We need 40 rods a year to carry the far rollers of a track inspection robot. From the rod's inner end, a coupling of 27.5 mm bore covers the first 51 mm and is cross-pinned at 16 mm. At 711 mm the shoulder of a roller stub meets the rod's other end; the stub's spigot, 24.45 mm in diameter and 32 long, reaches inside and is pinned at 695 mm. Both pins are 5 mm, and both joints are filled with retaining compound. The roller's shock load is 130 N at 733 mm. In storage the rod snaps into clips made for 28 mm. It is lifted off by hand, and gets wet.

Weight matters here, as the rod is lifted off by hand and hangs far out. A solid 28 mm bar of this length would weigh 3.5 kg; tube of 28 × 24 weighs 0.9. I use 304 stainless, cut to 711 mm, turned at the ends and blackened.

The weakest loaded section is where the rod leaves the coupling. It is trued to 27.45 there, so that 0.05 is left for the compound. The moment is 130 N × 682 mm = 89 N m on 844 mm³, or 105 MPa, about half of yield. A short taper brings the diameter back to 28 just outside the coupling, and the clips grip that untouched surface.

The far end is bored to 24.5 for 34 mm, so the spigot seats on its shoulder and not on the bottom of the bore. Each end has one 5 mm cross hole.

The part in FreeCAD (millimetres):

```python
"""Outer rod. z runs along it from the middle of the track, so the inner end, from which the brief measures, lies at z = 22."""

import FreeCAD as App
import Part
from FreeCAD import Vector

RIGHT = Vector(1, 0, 0)


def pair(half, about=0):
    return (about - half, about + half)


DOLLY_X = -355
BEAM_HALF_X = 292
ROD_D = 28
OUTER_BORE = 24
SPIGOT_L, SPIGOT_SKIM, BOND, PIN_D = 32, 0.5, 0.05, 5  # the tubes are trued by 0.5 for these joints
BEARING_W = 18
BLOCK_T = 28
BLOCK_SHOULDER = 4
BLOCK_FOOT = 16
BLOCK_MIDDLE = (BLOCK_T - BLOCK_FOOT) / 2 - BLOCK_SHOULDER
SHOULDER_X = pair(BEAM_HALF_X - BLOCK_MIDDLE, DOLLY_X)
OUTER_ROD_X = (22, 733)
SLEEVE_X = (SHOULDER_X[1] + BEARING_W, 73)
SLEEVE_D = 40
SLEEVE_PIN_X = OUTER_ROD_X[0] + SPIGOT_L / 2
FAR_PIN_X = OUTER_ROD_X[1] - SPIGOT_L / 2


def turned(points):
    """A half section, as (diameter, z), revolved about z."""
    section = [Vector(d / 2, 0, z) for d, z in points]
    face = Part.Face(Part.makePolygon(section + section[:1]))
    return face.revolve(Vector(0, 0, 0), Vector(0, 0, 1), 360)


def pin_hole(z):
    return Part.makeCylinder(PIN_D / 2, SLEEVE_D, Vector(-SLEEVE_D / 2, 0, z), RIGHT)


def spigot_seat(bore, end, inward):
    """The bored end of a tube, as points of its half section from the inside out."""
    seat, floor = bore + SPIGOT_SKIM, end + inward * (SPIGOT_L + 2)
    return [(bore, floor + inward), (seat, floor), (seat, end + inward * 0.5), (seat + 1, end)]


(start, end), seat = OUTER_ROD_X, ROD_D - SPIGOT_SKIM - BOND
rod = turned([(OUTER_BORE, start), (seat - 1, start), (seat, start + 1), (seat, SLEEVE_X[1] + 1), (ROD_D, SLEEVE_X[1] + 4), (ROD_D, end),
              *spigot_seat(OUTER_BORE, end, -1)[::-1]])
rod = rod.cut(pin_hole(SLEEVE_PIN_X))
rod = rod.cut(pin_hole(FAR_PIN_X))

result = rod
Part.show(result)
```
